In the lock of a server slide, a pawl 1.2 mm thick swings 11 degrees over a steel web, and this piece, 25 mm from the pawl's pivot, reaches down through the web to catch a fixed tooth. Measured down from the pawl's underside, the web lies from 0.05 to 1.25 mm and has a round hole of 9.8 mm that must also end the swing both ways; the tooth lies from 1.55 to 3.05 mm, where the fixed floor begins. Above the pawl a spring of 1.2 mm wire presses sideways on the piece, with 2.3 mm of height free; a push on the locked slide loads it with 200 N, and 200,000 are needed a year.

The swing sets the diameter. On a 25 mm radius, 11 degrees is 4.8 mm, and the hole of 9.8 mm leaves exactly 5 mm for the finger.

It is 2.75 mm long below the pawl, so it overlaps the tooth by 1.2 mm and stays 0.3 mm off the floor. The push acts about 2.15 mm below the pawl. On the 4 mm shank this gives 200 × 2.15/6.3 = 68 MPa, which soft C10C wire carries easily.

Soft wire is also what the fastening wants. The piece is cold headed and zinc plated, and its shank is upset over the pawl. That tail is made taller than a rivet needs, 1.3 mm at 5.2 mm across, because the spring's wire bears on its side. About 1 mm stays free above it.

The model, in CadQuery:

```python
"""Finger. It reaches through the web to the fixed tooth; the spring presses on its tall tail.

Drawn upside down: z = 0 is the pawl's underside, and z runs down toward the floor.
"""

import cadquery as cq

OUTER_T = 1.2
MIDDLE_T = 1.2
CROWN_Z = 3
CROWN_TOP = CROWN_Z + MIDDLE_T
RIVET_D = 4
PAWL_T = 1.2
PAWL_Z = CROWN_TOP + 0.05
FINGER_D = 5
FINGER_TAIL = (5.2, 1.3)

grip = PAWL_T
shank = RIVET_D
tail = FINGER_TAIL

result = (
    cq.Workplane("XY", origin=(0, 0, -grip - tail[1]))
    .circle(tail[0] / 2)
    .extrude(tail[1])
    .faces(">Z")
    .workplane()
    .circle(shank / 2)
    .extrude(grip)
    .faces(">Z")
    .workplane()
    .circle(FINGER_D / 2)
    .extrude(PAWL_Z - OUTER_T - 0.3)
    .faces("<Z or >Z")
    .edges()
    .fillet(0.2)
)
```
